Design the male half of a prosthetic leg's adjustable joint; 400 are needed a year, two in each leg. Heights are from the joint's zero. The receiver's face stands at 5 mm and rests on a dome of 25 mm radius, between radius 13.25 and 15.2 mm; its four M8 set screws press at 15 mm height on flanks that lean 14 degrees and are 16.5 mm apart at the wide end. The part may reach 20 mm. Below, it sits at -2.5 mm on aluminium with a pocket 20.2 x 12.2 mm, 2.3 mm deep, corner radius 5.1 mm, and four M5 threads at x ±14, y ±12.5. One of the seats is a recess of 40.4 x 37.4 mm. The joint carries 1,470 N and 212 N m, outdoors.

Hard set screws and 212 N m act on a small neck, so I choose 420 stainless, hardened and tempered. The dome and head are turned from a slug 50 mm across; flange, key and flanks are milled.

The flanks start from 16.5 mm and narrow to 11.7 mm at the root, where a 2 mm fillet softens the corner. The head's corners are rounded to 19 mm across, which gives it room to tilt in the receiver.

The foot is a 40 x 37 mm flange, 5 mm thick. A 20 x 12 mm key, 2 mm high, locates it and stops it turning. When the moment tips the flange over its edge, two screws 34 mm away pull 212 N m / 68 mm = 3.1 kN each, well within an M5 of class 10.9.

The countersunk heads need pockets that bite into the dome at four corners. The receiver therefore seats on the four sides between them.

CAD program (build123d, mm):

```python
"""Pyramid."""

import math
from collections import namedtuple
from build123d import *

SIDES = (1, -1)  # the signs of x and y at the four screws
PITCH = {2: 0.4, 2.5: 0.45, 3: 0.5, 4: 0.7, 5: 0.8, 6: 1, 8: 1.25, 10: 1.5}
CLEAR = {2: 2.2, 2.5: 2.7, 3: 3.4, 5: 5.5, 6: 6.6, 8: 9}
SINK = {3: 6.72, 5: 11.2, 6: 13.44}  # ISO 10642 heads
DOWN = (0, 0, -1)
Bore = namedtuple("Bore", "at way d depth kind sink through", defaults=("drill", 0, False))


def arc(u, v, radius):
    return (u, v, 0, radius)


def polar(radius, degrees, about=(0, 0)):
    return (about[0] + radius * math.cos(math.radians(degrees)), about[1] + radius * math.sin(math.radians(degrees)))


def slant(origin, degrees, along, across=0):
    """A place along a slanted line, and to the left of it."""
    return polar(across, degrees + 90, polar(along, degrees, origin))


def leg(hypotenuse, other):
    return math.sqrt(hypotenuse**2 - other**2)


def oblong(u0, u1, v0, v1, r=0):
    return [(u0, v0, r), (u1, v0, r), (u1, v1, r), (u0, v1, r)]


DOME_R, DOME_BASE_R, DOME_RIM = 25, 18, 2.5
DOME_CENTRE = DOME_RIM - leg(DOME_R, DOME_BASE_R)
PYRAMID_R, PYRAMID_TOP, PYRAMID_W, PYRAMID_LAND, FLANK = 9.5, 20, 16.5, 2, 14
PYRAMID_ROOT = DOME_CENTRE + leg(DOME_R, PYRAMID_R)
NECK_FILLET = 2  # at the root of each flank
FLANGE_X, FLANGE_Y, FLANGE_CORNER, FLANGE_T, FLANGE_SCREW = 20, 18.5, 6, 5, 5
FLANGE_SEAT, FLANGE_BLANK_R, FLANGE_KEY_H = DOME_RIM - FLANGE_T, 25, 2
FLANGE_OUTLINE = oblong(-FLANGE_X, FLANGE_X, -FLANGE_Y, FLANGE_Y, FLANGE_CORNER)
FLANGE_KEY = oblong(-10, 10, -6, 6, 5)
FLANGE_SPOTS = [(a * (FLANGE_X - FLANGE_CORNER), b * (FLANGE_Y - FLANGE_CORNER)) for a in SIDES for b in SIDES]
PYRAMID_NECK = PYRAMID_W / 2 - (PYRAMID_TOP - PYRAMID_LAND - PYRAMID_ROOT) * math.tan(math.radians(FLANK))
DOME_PROFILE = [(DOME_BASE_R, DOME_RIM), arc(PYRAMID_R, PYRAMID_ROOT, DOME_R), (PYRAMID_R, PYRAMID_TOP - 1), (PYRAMID_R - 1, PYRAMID_TOP), (0, PYRAMID_TOP)]
PYRAMID_PROFILE = [(0, FLANGE_SEAT - FLANGE_KEY_H), (FLANGE_BLANK_R, FLANGE_SEAT - FLANGE_KEY_H), (FLANGE_BLANK_R, DOME_RIM), *DOME_PROFILE]
PYRAMID_FLANK = [(PYRAMID_NECK, PYRAMID_ROOT, NECK_FILLET), (DOME_BASE_R, PYRAMID_ROOT), (DOME_BASE_R, PYRAMID_TOP), (PYRAMID_W / 2, PYRAMID_TOP), (PYRAMID_W / 2, PYRAMID_TOP - PYRAMID_LAND)]
PYRAMID_HOLES = [Bore((*p, DOME_RIM), DOWN, CLEAR[FLANGE_SCREW], FLANGE_T, sink=SINK[FLANGE_SCREW], through=True) for p in FLANGE_SPOTS]
PYRAMID_HEAD_ROOMS = [Bore((*p, PYRAMID_ROOT), DOWN, SINK[FLANGE_SCREW], PYRAMID_ROOT - DOME_RIM, "flat") for p in FLANGE_SPOTS]


def segments(points, closed=True):
    """An outline as (start, end, radius) pieces; radius 0 is a line."""
    spots, out = [Vector(*p[:2]) for p in points], []
    for k, p in enumerate(points):
        here = spots[k]
        if len(p) == 3 and p[2]:
            a, b = (spots[k - 1] - here).normalized(), (spots[(k + 1) % len(spots)] - here).normalized()
            back = p[2] / math.tan(math.radians(a.get_angle(b)) / 2)
            out += [(here + a * back, 0), (here + b * back, math.copysign(p[2], b.cross(a).Z))]
        else:
            out.append((here, p[3] if len(p) == 4 else 0))
    pairs = zip(out, out[1:] + out[:1] * closed)
    return [((a.X, a.Y), (b.X, b.Y), r) for (a, _), (b, r) in pairs if (a - b).length > 1e-6]


def arc_middle(a, b, radius):
    half = math.dist(a, b) / 2
    rise = math.copysign(abs(radius) - leg(max(abs(radius), half), half), radius)
    return slant(a, math.degrees(math.atan2(b[1] - a[1], b[0] - a[0])), half, -rise)


def sketch(points, plane=Plane.XZ):
    edges = [Edge.make_three_point_arc(a, arc_middle(a, b, r), b) if r else Edge.make_line(a, b) for a, b, r in segments(points)]
    return plane * Face(Wire(edges))


def slab(axis, outline, low, high, grow=0):
    """An outline drawn out along an axis: "x" takes (y, z), "y" takes (x, z), "z" takes (x, y)."""
    plane = {"x": Plane.YZ.offset(low), "y": Plane.XZ.offset(-low), "z": Plane.XY.offset(low)}[axis]
    face = sketch(outline, plane)
    if grow:
        face = Face(face.outer_wire().offset_2d(grow))
    return Solid.extrude(face, Vector(*(high - low if a == axis else 0 for a in "xyz")))


def pilot(hole):
    """Diameter and depth of the drill that comes before a tap or reamer."""
    if hole.kind == "tap":
        return round(hole.d - PITCH[hole.d] + 0.001, 2 if hole.d < 3 else 1), hole.depth + 1.6 * PITCH[hole.d]
    return (round(hole.d - 0.2, 1), hole.depth + 0.6) if hole.kind == "ream" else (hole.d, hole.depth)


def cutters(holes):
    """The room of each hole, with its pilot, drill point and countersink."""
    out = []
    for hole in holes:
        r, (small, deep) = hole.d / 2, pilot(hole)
        mouth = [(0, 0), (hole.sink / 2, 0), (r, hole.sink / 2 - r)] if hole.sink else [(0, 0), (r, 0)]
        point = small / 2 / math.tan(math.radians(59))
        floor = [(0, hole.depth)] if hole.through or hole.kind == "flat" else [(small / 2, hole.depth), (small / 2, deep), (0, deep + point)]
        out.append(Plane(hole.at, z_dir=hole.way) * Solid.revolve(sketch([*mouth, (r, hole.depth), *floor]), 360, Axis.Z))
    return out


def flanks():
    return [Rot(0, 0, a) * slab("y", PYRAMID_FLANK, -DOME_BASE_R, DOME_BASE_R) for a in (0, 90, 180, 270)]


with BuildPart() as pyramid:
    revolve(sketch(PYRAMID_PROFILE), Axis.Z)
    add(slab("z", FLANGE_OUTLINE, FLANGE_SEAT, PYRAMID_TOP) + slab("z", FLANGE_KEY, FLANGE_SEAT - FLANGE_KEY_H, FLANGE_SEAT), mode=Mode.INTERSECT)
    add(flanks(), mode=Mode.SUBTRACT)
    add(cutters(PYRAMID_HOLES + PYRAMID_HEAD_ROOMS), mode=Mode.SUBTRACT)

result = pyramid.part
```
